Two joints of a robot arm turn on the same output shaft, so 80 a year are needed. It carries torque from a bronze worm wheel into the next arm link: 301 N m at the peak. Heights count along the axis from the middle of the wheel's teeth. A 25 x 47 x 12 ball bearing lies from -22 to -10, a 25 x 35 x 1 shim from -10 to -9, the wheel's hub from -9 to 12, a 35 x 55 x 10 bearing from 12 to 22, and a seal with a 38 mm lip from 23 to 27. The wheel's bore can be ordered in any shape. The link has a 58 mm pocket that ends at 36, six holes for M6 screws on a 46 mm circle, and two 6 mm dowels on the same circle, midway between screws. A cable about 5 mm thick must pass along the axis. Both bearings and the wheel go on from the end away from the link.

The wheel's seat settles the design. One 10 x 8 key on a 35 mm shaft would carry 301/0.0175 = 17.2 kN on about 69 mm² of bronze, or 250 MPa. A hexagon 30 mm across flats and 21 mm long spreads the torque over six faces instead. Its flats are 0.02 mm over the wheel's nominal bore, so the wheel is pressed on without play. Across corners it measures 34.7 mm, so the 35 mm bearing still slides over it.

The shaft is turned from 42CrMo4 and the flats are milled. Diameters rise from 25 through 35 and 38 mm to the flange, in the order of assembly, and a circlip groove holds the rear bearing.

The flange is 58 mm across and 8 mm thick, in one piece with the shaft. If its two dowels take all the torque, each carries 301/(2 x 0.023) = 6.5 kN, or 231 MPa in shear, which a hardened pin bears. A 12 mm bore passes the cable.

CAD program (build123d, mm):

```python
"""Shoulder shaft."""

import math
from build123d import *

def ring(radius, count, start=0):
    """Points evenly spaced on a circle."""
    return [polar(radius, start + 360 * k / count) for k in range(count)]


def polar(radius, angle):
    return (radius * math.cos(math.radians(angle)), radius * math.sin(math.radians(angle)))


def corners(dx, dy, x=0, y=0):
    """The four points dx and dy to each side of a centre."""
    return [(x + a * dx, y + b * dy) for a, b in ((1, 1), (-1, 1), (-1, -1), (1, -1))]


BEARINGS = {"6000": (10, 26, 8), "6001": (12, 28, 8), "6005": (25, 47, 12), "6805": (25, 37, 7), "6807": (35, 47, 7), "6907": (35, 55, 10), "6908": (40, 62, 12), "7903": (17, 30, 7), "32904": (20, 37, 12)}
JOURNAL = 0.01  # over the bore of a bearing
DOWEL_FIT = {4: 4.03, 6: 6.03, 8: 8.03}  # reamed, with room for retaining compound
CIRCLIPS = {25: (23.9, 1.2, 1.3), 30: (28.6, 1.5, 1.6), 40: (37.5, 1.75, 1.85)}  # DIN 471: groove diameter, thickness, groove width
LEAD_IN = 0.5
G42 = {"d": 42, "long": (52, 62, 84), "tail": 40, "pilot": 25, "bolts": ring(16, 4, 45), "m": 4, "shaft": (12, 32), "key": 4}
MEDIUM = {"module": 2, "teeth": 38, "face": 18, "worm": 24, "centres": 50, "radius": 50, "end": 50, "under": 23, "thrust": "32904", "shim": 26, "bolts": corners(17, 21), "motor": G42,
          "front": "6907", "seal": (38, 48, 4)}  # elbow, flippers
LARGE = {**MEDIUM, "teeth": 50, "centres": 62, "radius": 62}  # shoulder
CASE_HALF = 27
HUB_HALF, SEAT_END = 10, 22  # the output bearings lie between these
HEXAGON, HEXAGON_PRESS = 30, 0.02
HEXAGON_Z = (1 - HUB_HALF, SEAT_END - BEARINGS["6907"][2])  # between a shim and the front bearing
FLANGE_D = 58
FLANGE_Z = 36
FLANGE_T = 8
FLANGE_BOLTS, FLANGE_DOWELS = ring(23, 6), ring(23, 2, 30)
SHAFT_BORE = 12  # the cables' way


def at(x=0, y=0, z=0, up=(0, 0, 1), along=None):
    """A frame whose Z points up and whose X points along."""
    return Plane((x, y, z), along or ((0, 1, 0) if abs(up[0]) > 0.9 else (1, 0, 0)), up).location


def pad(sketch, z0, z1, on=Location(), mode=Mode.ADD):
    """Extrudes a sketch from z0 to z1 of a frame."""
    extrude(sketch.moved(on * Pos(0, 0, z0)), z1 - z0, Plane(on).z_dir, mode=mode)


def pocket(sketch, z0, z1, on=Location()):
    pad(sketch, z0, z1, on, Mode.SUBTRACT)


def circles(d, points=((0, 0),)):
    with BuildSketch(mode=Mode.PRIVATE) as sketch:
        with Locations(*points):
            Circle(d / 2)
    return sketch.sketch


def turned(points, on=Location(), mode=Mode.ADD):
    """Revolves a half section of (diameter, z) corners about Z; a third number chamfers that corner."""
    with BuildSketch(Plane.XZ, mode=Mode.PRIVATE) as half:
        with BuildLine():
            Polyline([(p[0] / 2, p[1]) for p in points], close=True)
        make_face()
        for d, z, size in (p for p in points if len(p) > 2):
            chamfer(half.vertices().sort_by_distance((d / 2, z, 0))[0], size)
    revolve(half.sketch.moved(on), Axis.Z.located(on), mode=mode)


def holes(on, points, d, depth):
    """Holes down from a face. Tapped holes are drawn at the thread's diameter."""
    pocket(circles(d, points), -depth, 0, on)


def groove(d, z, way, over=JOURNAL):
    """Corners of a circlip's groove in a journal, in rising order; it begins at z and lies toward way."""
    floor, _, width = CIRCLIPS[d]
    low, high = sorted((z, z + way * width))
    return [(d + over, low), (floor, low), (floor, high), (d + over, high)]


def flanged_shaft(size, steps=()):
    """An arm joint's hollow shaft; steps are the corners of its section between the two bearings."""
    back, under, sealed = 1 - CASE_HALF, FLANGE_Z - FLANGE_T, size["seal"][0]
    turned([(SHAFT_BORE, back, 1), (25 + JOURNAL, back, LEAD_IN), *groove(25, -SEAT_END, -1), *steps, (BEARINGS[size["front"]][0] + JOURNAL, SEAT_END), (sealed, SEAT_END, LEAD_IN), (sealed, under),
            (FLANGE_D - 0.05, under, 0.5), (FLANGE_D - 0.05, FLANGE_Z, 0.5), (SHAFT_BORE, FLANGE_Z, 2)])
    holes(at(z=FLANGE_Z), FLANGE_BOLTS, 6, FLANGE_T)
    holes(at(z=FLANGE_Z), FLANGE_DOWELS, DOWEL_FIT[6], FLANGE_T)


def hexagon(across):
    with BuildSketch(mode=Mode.PRIVATE) as sketch:
        RegularPolygon(across / 2, 6, major_radius=False)
    return sketch.sketch


journal = BEARINGS["6907"][0] + JOURNAL
with BuildPart() as shaft:
    flanged_shaft(LARGE, [(25 + JOURNAL, HEXAGON_Z[0]), (journal, HEXAGON_Z[0])])
    with BuildSketch(mode=Mode.PRIVATE) as flats:
        Circle(journal)
        add(hexagon(HEXAGON + HEXAGON_PRESS), mode=Mode.SUBTRACT)
    pocket(flats.sketch, *HEXAGON_Z)

result = shaft.part
```
